In a robot wrist, two motors drive two worms side by side. This part holds the motors and closes the back of the wrist's fork. Datum: the fork's rear face and the wrist's axis. Everything repeats half a turn round.

- Worm axis at (32, 43). The worm's tail, 6 mm in diameter, ends 5 mm behind the datum and runs in a 6 x 10 x 6 needle cup.
- Motor axis at (12.8, 28.6): 46 mm face, 28 mm pilot 3 mm high, four M3 on a 34 mm circle, a lip seal on the shaft. Its pinion's teeth lie 13 to 22 mm ahead of its face and must cover a gear 4 to 12 mm ahead of the datum.
- Fork: 104 x 124 mm with its four corners bevelled by 8 mm, four M4 threads at (31, 8), (−8, 47) and opposite; 4 mm dowels at (29, −27) and opposite.
- Four M5 screws at (±43, ±14) pass through to the forearm, whose opening must centre this part.
- Gear oil must stay in the fork.
- 25 a year.

The pinion's reach settles the thickness: the motor's face has to lie 9 to 10 mm behind the fork. I take 10 mm, as a 7 mm flange matching the fork and a 3 mm spigot that centres in the forearm.

Position matters most, since the worm's tail bearing must line up with bearings in the fork. So I mill the plate from 6061-T6 and ream the two dowel holes, 79 mm apart, in one set-up with the bearing seats, to a position of 0.02 mm.

The needle seats are 10 mm in diameter and 6 mm deep. In the flange alone they would leave 1 mm of floor, so the spigot has a round lobe behind each one, which makes it 4 mm. The seats stay blind, so no oil passes there.

Each motor centres in a 28 mm through hole. Its four screw holes are turned 45° from the line between motor and worm. Oil reaches all five holes and the joint with the fork, so liquid gasket goes on each motor's face and on the fork's rear face before they are screwed together. The motor's own lip seal closes its shaft. The remaining holes are clearance for the M4 and M5 screws.

CAD program (OpenSCAD, mm):

```openscad
/*
Motor plate. It carries both motors and closes the gear pockets in the fork's rear face.

z runs forward from the wrist's centre, so that face, the brief's datum, lies at z = -103.
*/

$fn = 96;
eps = 0.01;

FOREARM = 450;
CLEAR = [[3, 3.4], [4, 4.5], [5, 5.5]];  // screw size, clearance hole
MOTOR_PILOT = 28;
MOTOR_BOLT_R = 17;
FOREARM_Z = [89.5, 340];
FOREARM_END = [104, 124];
PLATE_T = 7;
FOREARM_FACE = FOREARM_Z[1] - FOREARM;
FORK_BACK = FOREARM_FACE + PLATE_T;
CHEEK_Y = [26.5, 57];
FORK_CHAMFER = 3;
FORK_BOLTS = [for (x = [-43, 43], y = [-14, 14]) [x, y]];
WORM_MODULE = 1;
WORM_D = 12;
WHEEL_TEETH = 52;
WHEEL_Y = [38.5, 47.5];
NEEDLES = [6, 10, 6];
WRIST_MODULE = 1;
WRIST_TEETH = [18, 30];  // the spur stage ahead of each worm
WORM_AT = [(WORM_D + WORM_MODULE * WHEEL_TEETH) / 2, (WHEEL_Y[0] + WHEEL_Y[1]) / 2];
WRIST_CENTRES = WRIST_MODULE * (WRIST_TEETH[0] + WRIST_TEETH[1]) / 2;
WRIST_MOTOR_AT = WORM_AT - WRIST_CENTRES * [0.8, 0.6];
PLATE_SPIGOT = [74, 107, 3];
PLATE_LOBE = 10.5;
PLATE_CORNER = 10;
PLATE_HOLLOW = 7;
PLATE_SCREWS = [[31, 8], [-8, 47], [-31, -8], [8, -47]];
PLATE_DOWELS = [[29, -27], [-29, 27]];

GEAR_LINE = atan2(WORM_AT[1] - WRIST_MOTOR_AT[1], WORM_AT[0] - WRIST_MOTOR_AT[0]);
FORK_BEVEL = FOREARM_END[1] / 2 - CHEEK_Y[1] + FORK_CHAMFER;
WORM_TAIL = FORK_BACK - NEEDLES[2];
WRIST_MOTOR_Z = FOREARM_FACE - PLATE_SPIGOT[2];

function polar(radius, angle) = radius * [cos(angle), sin(angle)];
function ring_of(radius, count, start = 0) = [for (k = [0 : count - 1]) polar(radius, start + k * 360 / count)];
function motor_bolts(at, angle) = [for (p = ring_of(MOTOR_BOLT_R, 4, 45 + angle)) at + p];
function both(spot) = [spot, -spot];

WRIST_MOTOR_BOLTS = [for (motor = both(WRIST_MOTOR_AT), p = motor_bolts(motor, GEAR_LINE)) p];

module oblong(width, height, radius) {
    offset(r = radius)
        square([width - 2 * radius, height - 2 * radius], center = true);
}

// The outline round two circles.
module belt(a, b, r) {
    hull()
        for (p = [a, b])
            translate(p) circle(r);
}

module prism(z0, z1) {
    translate([0, 0, z0])
        linear_extrude(height = z1 - z0)
            children();
}

module bore(d, z0, z1, spots) {
    for (p = spots)
        translate([p[0], p[1], z0])
            cylinder(d = d, h = z1 - z0);
}

// The spigot of the wrist's motor plate.
module plate_outline() {
    offset(r = -PLATE_HOLLOW) offset(delta = PLATE_HOLLOW)
        union() {
            oblong(PLATE_SPIGOT[0], PLATE_SPIGOT[1], PLATE_CORNER);
            for (side = [-1, 1]) {
                belt(side * WORM_AT, side * [20, WORM_AT[1] - 14], PLATE_LOBE);
                belt(side * WORM_AT, side * [0, WORM_AT[1]], PLATE_LOBE);
            }
        }
}

module plate_flange() {
    half_x = FOREARM_END[0] / 2;
    half_y = FOREARM_END[1] / 2;
    side = [
        [half_x - FORK_BEVEL, -half_y],
        [half_x, FORK_BEVEL - half_y],
        [half_x, half_y - FORK_BEVEL],
        [half_x - FORK_BEVEL, half_y]
    ];
    polygon(concat(side, [for (i = [3 : -1 : 0]) [-side[i][0], side[i][1]]]));
}

module plate() {
    difference() {
        union() {
            prism(FOREARM_FACE, FORK_BACK) plate_flange();
            prism(WRIST_MOTOR_Z, FOREARM_FACE + eps) plate_outline();
        }
        bore(NEEDLES[1], WORM_TAIL, FORK_BACK + eps, both(WORM_AT));
        for (hole = [
            [MOTOR_PILOT, both(WRIST_MOTOR_AT)],
            [lookup(3, CLEAR), WRIST_MOTOR_BOLTS],
            [lookup(4, CLEAR), PLATE_SCREWS],
            [4, PLATE_DOWELS],
            [lookup(5, CLEAR), FORK_BOLTS]
        ])
            bore(hole[0], WRIST_MOTOR_Z - eps, FORK_BACK + eps, hole[1]);
    }
}

plate();
```
